Each wrist coupling on the robot has a slot 6 mm wide running round it. A slit plastic ring, 73.6 mm outside and 5.8 wide, already bridges the slot, but it springs open and lets water through its slit. We want a cover that holds it shut and keeps splashes out.

The links on either side of the slot are 75 mm across, and in most couplings one of them turns past the cover by ±175°. The cover has to come off for service by stretching over the 77 mm barrel next to it, without tools. It may stand up to 3 mm proud of the 75 mm faces. Tea, steam and a little gear grease will reach it. A year's need is 400.

An endless elastic band needs no fastener and closes the plastic ring by its own tension. NBR stands grease and water. Its section is a plain rectangle, so bands are simply cut from extruded tube; a mould would add nothing.

Free, the bore is 72.1 mm. On the 73.6 mm ring it is stretched by 1.5 / 72.1 = 2%. That keeps it snug without squeezing the ring hard or ageing the rubber under high strain. To come off over the barrel it stretches by 4.9 / 72.1 = 7%, easy by hand.

The wall is 2.4 mm, thick enough not to roll up when handled. Fitted, the band is about 78.4 mm across and stands 1.7 mm proud. Its width of 5.8 mm matches the ring and leaves 0.2 in the slot, so the turning link is not gripped.

The model, in CadQuery:

```python
"""Small band."""

import cadquery as cq

BAND_T = 2.4
BAND_W = 5.8

band_bore = 72.1

# Drawn free, 2% under the sliding ring that it is stretched over.
result = (
    cq.Workplane("XY")
    .circle(band_bore / 2 + BAND_T)
    .circle(band_bore / 2)
    .extrude(BAND_W)
)
```
